Job: the raised stop on a loose ring round a robot's waist. The column's buffer pushes it from one side, and it stops against a cast anvil on the base. Radii are from the waist axis, heights from the ring's top face.

Requirements:
- The ring offers two M8 threads at 138 mm out, 11 mm to each side of the arm's middle, and room for 12 mm pins at 116 and 149 mm on that middle line.
- Screw heads of the turning reducer pass overhead out to radius 124.5, with their undersides at 17 mm. The reducer's flange above them reaches radius 125.
- Buffer: up to 36 mm high, 128 to 164 mm out. Anvil: up to 14 mm high, 111 to 122 mm out. At a stop both faces lie 25 mm inside the radius that is 24° from the block's middle.
- Peak torque 2,450 N·m, either way.
- The column's skirt lies at 67 mm.
- 300 a year.

The buffer wants a tall face and the reducer's screws want a low one, at different radii. So the block is stepped: 14 mm high inside radius 127, and 35 mm high from there to 160. The low part passes 3 mm under the screw heads and is level with the anvil's top. The high part clears the reducer's flange by 2 mm and backs nearly the whole height of the buffer.

Its flanks flare by 24° to each side, so that buffer and anvil lie flat on them. The step and the flanks are quick to mill from a block of S355.

Two M8 screws hold it down through 9 mm holes, which cannot locate it. Two 12 mm pins do. At worst the buffer bears on the block alone and the anvil on the ring's arm alone, so that the pins pass on the full torque. The buffer's middle is 146 mm out, so it pushes with 2,450 / 0.146 = 16.8 kN. As the flank slants by 24°, that is 15.33 kN across the arm and 6.8 kN along it. By moments about the inner pin, the outer one carries (2,450 - 0.116 × 15,330) / 0.033 = 20.4 kN across the arm. With half of the force along it, that makes 20.6 kN, or 182 MPa in shear. This leaves a soft pin little in hand, so both pins must be hardened. Both holes are round and are reamed through block and ring together, because with a slot one pin would carry all the force along the arm.

The part in build123d (millimetres):

```python
"""Drag block."""

import math
from types import SimpleNamespace as Sizes
from typing import NamedTuple
from build123d import *

PITCH = {3: 0.5, 4: 0.7, 5: 0.8, 6: 1, 8: 1.25, 10: 1.5, 12: 1.75, 36: 1.5}
CLEARANCE = {3: 3.4, 4: 4.5, 5: 5.5, 6: 6.6, 8: 9, 10: 11, 12: 13.5, 16: 18}
COUNTERBORE = {4: 8, 5: 9.5, 6: 11, 10: 18}
DRILL_POINT = math.tan(math.radians(20))  # height of a 140 degree point, per mm of radius
STOCK = 3  # on every cast face that is machined


class Holes(NamedTuple):
    """A pattern of like holes. The face's z points out of the metal."""
    face: Plane
    at: list
    d: float
    depth: float
    kind: str  # drilled, tapped or reamed
    through: bool = True
    sink: tuple = ()  # counterbore: diameter, depth; depth 0 is a 90 degree countersink

    @property
    def drill(self):
        under = PITCH[self.d] if self.kind == "tapped" else 0.2 if self.kind == "reamed" else 0
        return round(self.d - under + 0.001, 1)

    @property
    def drill_depth(self):
        return self.depth if self.through else self.depth + {"tapped": 3 * PITCH.get(self.d, 1), "reamed": 2, "drilled": 0}[self.kind]


def clear(face, at, m, depth, sunk=0):
    return Holes(face, at, CLEARANCE[m], depth, "drilled", True, (COUNTERBORE[m], sunk) if sunk else ())


def reamed(face, at, d, depth, through=False):
    return Holes(face, at, d, depth, "reamed", through)


def polar(r, angle):
    return (r * math.cos(math.radians(angle)), r * math.sin(math.radians(angle)))


def up(z, x=0, y=0):
    return Plane((x, y, z), (1, 0, 0), (0, 0, 1))


WAIST_BUFFER = Sizes(width=50, height=36, length=50, foot=6, m=5, screws=[(13, 0), (-13, 0)], r=146, z=262)
DRAG = Sizes(z=236, t=15, hub=166, bore=167, d=216, reach=160)
DRAG_BLOCK = Sizes(inner=104, step=127, low=14, high=35, flare=24, dowel=12, dowels=[(116, 0), (149, 0)], screws=[(138, 11), (138, -11)])
CHORD = WAIST_BUFFER.length / 2


def half_section(outline):
    """The sketch of a turned shape: (radius, z) corners, with a third number where one is rounded."""
    with BuildSketch(Plane.XZ) as sketch:
        Polygon(*[p[:2] for p in outline], align=None)
        for r, z, radius in (p for p in outline if len(p) == 3):
            fillet(sketch.vertices().sort_by_distance((r, z, 0))[0], radius)
    return sketch.sketch.face()


def wrap(circles, inset=0):
    """A belt's way anticlockwise round (x, y, radius) circles: for each, where it arrives, the middle of its arc, where it leaves."""
    circles = [(Vector(x, y), r - inset) for x, y, r in circles]
    normals = []
    for (a, ra), (b, rb) in zip(circles, circles[1:] + circles[:1]):
        normals.append(math.degrees(math.atan2(b.Y - a.Y, b.X - a.X) - math.acos((ra - rb) / (b - a).length)))
    arcs = []
    for (centre, r), arrive, leave in zip(circles, normals[-1:] + normals[:-1], normals):
        sweep = (leave - arrive) % 360 - (360 if r < 0 else 0)
        arcs.append([centre + Vector(polar(r, arrive + sweep * k / 2)) for k in range(3)])
    return arcs


def hull(circles, inset=0):
    """The sketch that such a belt encloses."""
    arcs = wrap(circles, inset)
    edges = [edge for arc, following in zip(arcs, arcs[1:] + arcs[:1]) for edge in (Edge.make_three_point_arc(*arc), Edge.make_line(arc[2], following[0]))]
    return Face(Wire(edges))


def prism(circles, plane, depth, inset=0, mode=Mode.ADD):
    extrude(plane.location * hull(circles, inset), depth, dir=plane.z_dir, mode=mode)


def hole_outline(holes):
    r, depth, over = holes.d / 2, holes.depth, STOCK + 1
    mouth = [(0, over), (r, over)]
    if holes.sink:
        wide, sunk = holes.sink[0] / 2, holes.sink[1]
        mouth = [(0, over), (wide, over), (wide, -sunk), (r, -sunk if sunk else r - wide)]
    if holes.through:
        return mouth + [(r, -depth - 1), (0, -depth - 1)]
    core = holes.drill / 2
    foot = [(r, -depth), (core, -depth)] if core < r else []
    return mouth + foot + [(core, -holes.drill_depth), (0, -holes.drill_depth - core * DRILL_POINT)]


def drill(*patterns):
    for holes in patterns:
        tool = Solid.revolve(half_section(hole_outline(holes)), 360, Axis.Z)
        add([holes.face.location * Pos(x, y) * tool for x, y in holes.at], mode=Mode.SUBTRACT)


def block(x0, x1, y0, y1, z0, z1):
    return Solid.make_box(x1 - x0, y1 - y0, z1 - z0, Plane((x0, y0, z0)))


DRAG_BLOCK_HOLES = clear(up(DRAG_BLOCK.high), DRAG_BLOCK.screws, 8, DRAG_BLOCK.high)
DRAG_BLOCK_PINS = reamed(up(DRAG_BLOCK.high), DRAG_BLOCK.dowels, DRAG_BLOCK.dowel, DRAG_BLOCK.high, True)


def drag_flank(x, inset=0):
    """A place on the flank of the drag ring's arm and block. Both flare, so that they lie flat on a buffer and on an anvil."""
    flare = math.radians(DRAG_BLOCK.flare)
    return x, x * math.tan(flare) - (CHORD + inset) / math.cos(flare)


def drag_outline(r=2):
    (x0, y0), (x1, y1) = (drag_flank(x, r) for x in (DRAG_BLOCK.inner + r, DRAG.reach - r))
    return [(x1, -y1, r), (x1, y1, r), (x0, y0, r), (x0, -y0, r)]


with BuildPart() as drag:
    prism(drag_outline(), up(0), DRAG_BLOCK.high)
    add(block(0, DRAG_BLOCK.step, -50, 50, DRAG_BLOCK.low, DRAG_BLOCK.high), mode=Mode.SUBTRACT)  # it passes under the reducer's screws
    drill(DRAG_BLOCK_HOLES, DRAG_BLOCK_PINS)

result = drag.part
```
